- Needed: 300 a year of the end cover for a robot's shoulder, over the back of a motor.
- The shoulder is a cast barrel. Its flat end is 154.5 mm across, with a bore of 144 mm and four M5 threads, 12 mm deep, evenly spaced on a 142 mm circle. The threads are in bosses, 12 mm across, that stand into the bore.
- The motor's round end, 76 mm across, stands 21 mm out of the barrel on the same axis.
- An earth screw with its terminals stands about 6 mm above the barrel's end, 66 mm from the axis, halfway between two of the threads.
- The shoulder swings about in a cell with coolant mist, and a sling may be laid round it for lifting. No screw heads should stick out.
- It carries no load of its own.

A deep round cover with screw bosses suits a sand casting in A356: the pattern is cheap at this number, and the metal stands a knock or a sling.

It is 155 mm across at the rim, to match the barrel, and 49 mm high with 4 mm walls. That leaves 24 mm behind the motor. The sides have 2° of draft and end in a wide bevel, with 2 mm blends.

The threads sit close to the rim, so each screw stands in a notch that is open to the side. Below the notch the metal is solid down to the joint. The cast floor of the notch stands at 11.5 mm, and a 14 mm spot face brings it down to 10 mm, so the heads get a true seat and stay inside the outline. Milling is needed only on the rim and these four seats.

A bare metal joint wouldn't keep coolant mist out, so the cover goes on with a bead of liquid gasket round the rim. The bead passes inside the four screws, so that no mist comes in by their holes. The metal under it is at least 3 mm wide all the way: 3.75 mm on the rim and 3.25 mm on the barrel's bosses. It needs a fresh bead each time the cover has been off.

CAD program (FreeCAD, mm):

```python
"""Shoulder cap."""

import FreeCAD as App
import Part
from FreeCAD import Vector
from math import radians, tan

DRAFT = 1  # degrees; the cap's sides have twice this
PAD = 1.5  # the notches' cast floors stand this far above the milled seats
CLEAR = {3: 3.4, 4: 4.5, 5: 5.5, 6: 6.6, 8: 9}

radius = 77.5
height = 49
bevel = (14, 21)  # across, along
circle = 142
seat = 10
notch = 11
spot = 14  # the milled face under each head

CAP_WALL = 4
CAP_M = 5
CAP_BLEND = 2
LEAN = tan(radians(DRAFT))


def ring(shape):
    return [shape.rotated(Vector(0, 0, 0), Vector(0, 0, 1), a) for a in range(0, 360, 90)]


def cap_holes():
    return ring(Part.makeCylinder(CLEAR[CAP_M] / 2, seat, Vector(circle / 2, 0, 0)))


def cap_seats():
    """Spot faces in the cast floors of the notches."""
    return ring(Part.makeCylinder(spot / 2, PAD + CAP_BLEND, Vector(circle / 2, 0, seat)))


def cap_form(inset):
    r, top, (wide, high) = radius - inset, height - inset, bevel
    knee = height - high - inset * 0.3
    waist = r - knee * 2 * LEAN
    side = Part.makeCone(r, waist, knee)
    shoulder = Part.makeCone(waist, waist - wide + 0.4 * inset, top - knee, Vector(0, 0, knee))
    form = side.fuse(shoulder)
    rims = [e for e in form.Edges if isinstance(e.Curve, Part.Circle) and e.CenterOfMass.z > 1]
    form = form.makeFillet(CAP_BLEND, rims)

    x = (circle + notch - 6) / 2
    if inset:  # the bosses under the notches
        pocket = Part.makeCone(notch + inset - 1, notch + inset + 1, height, Vector(x, 0, 0))
    else:
        floor = seat + PAD
        pocket = Part.makeCone(notch - 1, notch + 1, height + 3 - floor, Vector(x, 0, floor))
        pocket = pocket.makeFillet(CAP_BLEND, [e for e in pocket.Edges if e.CenterOfMass.z < floor + 1])
    return form.cut(ring(pocket))


# goes on with a bead of liquid gasket round the rim, inside the screws; it isn't drawn
part = cap_form(0).cut(cap_form(CAP_WALL))
part = part.cut(cap_seats())
part = part.cut(cap_holes())

result = part
Part.show(result)
```
